This is the main hinge of a spot welding gun: one pin through two fixed side plates, with the moving jaw between them. We make 400 guns a year.

From the gun's middle plane, the aluminium side plates lie between 50 and 64 mm on each side and have reamed 25 mm bores. The jaw's two plates lie between 30 and 44 mm, and turn on the pin in laminate bushes with a 25.06 mm bore. One side plate has two M5 threads in its outer face, 19 mm either side of the bore.

At each weld the caps push the jaw with 4.5 kN and the actuator with 8.6, both the same way, so the pin holds 13.1 kN. It must not turn in the aluminium, and after years among spatter and water a fitter must still be able to get it out.

Each jaw plate loads the pin with 6.55 kN, 20 mm inside the middle of its side plate. That bends the pin with 131 N m, or 85 MPa at 25 mm diameter. The pin also has to stay smooth under the laminate, so I use 42CrMo4, sold hardened and tempered.

The shank is 24.97 mm across and 128 long, which reaches from one side plate's outer face to the other's. One diameter throughout lets it slide in from one side.

A head 50 mm across and 6 thick lies on the side plate. Two M5 screws through it stop the pin from turning and from walking out, so all the movement takes place in the bushes.

For removal there is an M10 thread, 16 mm deep, in the middle of the head, which takes a puller. The pin is slender for its length, so it is turned on the tailstock, which would find no hold in a flat end. The plain end therefore has a 60 degree centre hole, 5 mm across at its mouth, with a 2.5 mm pilot that keeps the tailstock's point free. The pin is zinc-plated against the water.

The model, in build123d:

```python
"""Pivot pin. z = 0 is its plain end, flush with one side plate's outer face; the gun's middle plane is z = 64, and the head lies on z = 128."""

import math
from collections import namedtuple
from build123d import *

LEAD_IN = 0.5
PITCH = {3: 0.5, 4: 0.7, 5: 0.8, 6: 1, 8: 1.25, 10: 1.5, 12: 1.75, 16: 2, 20: 2.5}
TAP_DRILL = {3: 2.5, 4: 3.3, 5: 4.2, 6: 5, 8: 6.8, 10: 8.5, 12: 10.2, 16: 14}
CLEAR = {3: 3.4, 4: 4.5, 5: 5.5, 6: 6.6, 8: 9, 10: 11, 12: 13.5, 16: 17.5, 20: 22}
CUT = Mode.SUBTRACT
WAYS = {"+X": (1, 0, 0), "-X": (-1, 0, 0), "+Y": (0, 1, 0), "-Y": (0, -1, 0), "+Z": (0, 0, 1), "-Z": (0, 0, -1)}


def on(way, x=0, y=0, z=0):
    """The plane through a point that looks along an axis."""
    return Plane((x, y, z), x_dir=(0, 1, 0) if "X" in way else (1, 0, 0), z_dir=WAYS[way])


def polar(r, degrees):
    return r * math.cos(math.radians(degrees)), r * math.sin(math.radians(degrees))


def ring(d, count, first=None):
    return [polar(d / 2, (180 / count if first is None else first) + k * 360 / count) for k in range(count)]


XY = Plane.XY


def outline(corners, plane=XY):
    """A face through corners (u, v) or (u, v, radius)."""
    edges, ends = [], []
    for before, here, after in zip([corners[-1], *corners], corners, [*corners[1:], corners[0]]):
        a, p, b = (Vector(*q[:2]) for q in (before, here, after))
        r = here[2] if len(here) > 2 else 0
        if r:
            u, v = (a - p).normalized(), (b - p).normalized()
            half = math.acos(u.dot(v)) / 2
            ends.append((p + u * (r / math.tan(half)), p + v * (r / math.tan(half))))
            edges.append(Edge.make_three_point_arc(ends[-1][0], p + (u + v).normalized() * (r / math.sin(half) - r), ends[-1][1]))
        else:
            ends.append((p, p))
    edges += [Edge.make_line(a[1], b[0]) for a, b in zip(ends, [*ends[1:], ends[0]]) if (a[1] - b[0]).length > 1e-6]
    return plane * Face(Wire(edges))


def spun(plane, profile, mode=Mode.ADD):
    """A profile of (diameter, z) or (diameter, z, radius), revolved about the plane's normal."""
    side = Plane(plane.origin, x_dir=plane.x_dir, z_dir=-plane.y_dir)
    revolve(outline([(p[0] / 2, *p[1:]) for p in profile], side), Axis(plane.origin, plane.z_dir), mode=mode)


def stepped(steps, inside=False, z=0, edge=LEAD_IN):
    """The profile of steps (diameter, length), with a chamfer on each outer corner."""
    way, out = -1 if inside else 1, []
    for k, (d, length) in enumerate(steps):
        for end, other, at in ((1, k - 1, z), (-1, k + 1, z + length)):
            rise = math.inf if other in (-1, len(steps)) else way * (d - steps[other][0]) / 2
            out += [(d - 2 * way * edge, at), (d, at + end * edge)][::end] if d and rise > edge else [(d, at)]
        z += length
    return out


Turned = namedtuple("Turned", "outside inside", defaults=[None])


def turned(sizes, plane=XY, z=0, mode=Mode.ADD):
    length = sum(step[1] for step in sizes.outside)
    spun(plane, stepped(sizes.outside, z=z) + stepped(sizes.inside or [(0, length)], True, z)[::-1], mode)


Holes = namedtuple("Holes", "plane spots d depth thread through sink reamed above", defaults=[0, False, None, False, 0])


def tapped(plane, spots, size, depth, through=False, **more):
    return Holes(plane, spots, size, depth, more.pop("thread", None) or PITCH[size], through, **more)


def cleared(plane, spots, size, depth, **more):
    return Holes(plane, spots, CLEAR[size], depth, 0, True, **more)


def core_size(holes):
    return TAP_DRILL[holes.d] if PITCH.get(holes.d) == holes.thread else holes.d - holes.thread


def drill(*sets):
    for h in sets:
        top = h.above + 0.01
        profile = [(h.sink[0], top), (h.sink[0], -h.sink[1]), (h.d, -h.sink[1])] if h.sink else [(h.d, top)]
        profile.append((h.d, -h.depth))
        if h.thread and not h.through:
            profile += [(core_size(h), -h.depth), (core_size(h), -h.depth - 2 * h.thread)]
        with BuildPart(mode=Mode.PRIVATE) as hole:
            spun(XY, [(0, top), *profile, (0, profile[-1][1])])
        add([h.plane.location * Pos(*spot) * hole.part for spot in h.spots], mode=CUT)


def round_piece(sizes, *holes):
    with BuildPart() as p:
        turned(sizes)
        drill(*holes)
    return p.part


GUN_PLATE = 14
FRAME_HALF = 50
PIVOT_D = 25
TRUNNION_D = 20
TRUNNION_SPOTS = ring(44, 4)
KEEPER_SPOTS = ring(38, 2, 0)
PIVOT_PIN = Turned([(PIVOT_D - 0.03, 2 * (FRAME_HALF + GUN_PLATE)), (50, 6)])
TRUNNION_PIN = Turned([(TRUNNION_D - 0.03, GUN_PLATE + 13), (60, 6)])
PIVOT_PIN_HOLES, TRUNNION_PIN_HOLES = (cleared(on("+Z", z=pin.outside[0][1] + 6), spots, 5, 6) for pin, spots in ((PIVOT_PIN, KEEPER_SPOTS), (TRUNNION_PIN, TRUNNION_SPOTS)))
PULLER_TAP = tapped(PIVOT_PIN_HOLES.plane, [(0, 0)], 10, 16)

CENTRE_HOLE = [(0, 0), (5, 0), (2.5, 1.25 / math.tan(math.radians(30))), (2.5, 5.5), (0, 5.5)]  # for the tailstock: a cone of 60 degrees and its pilot

with BuildPart() as pin:
    add(round_piece(PIVOT_PIN, PIVOT_PIN_HOLES, PULLER_TAP))
    spun(XY, CENTRE_HOLE, CUT)

result = pin.part
```
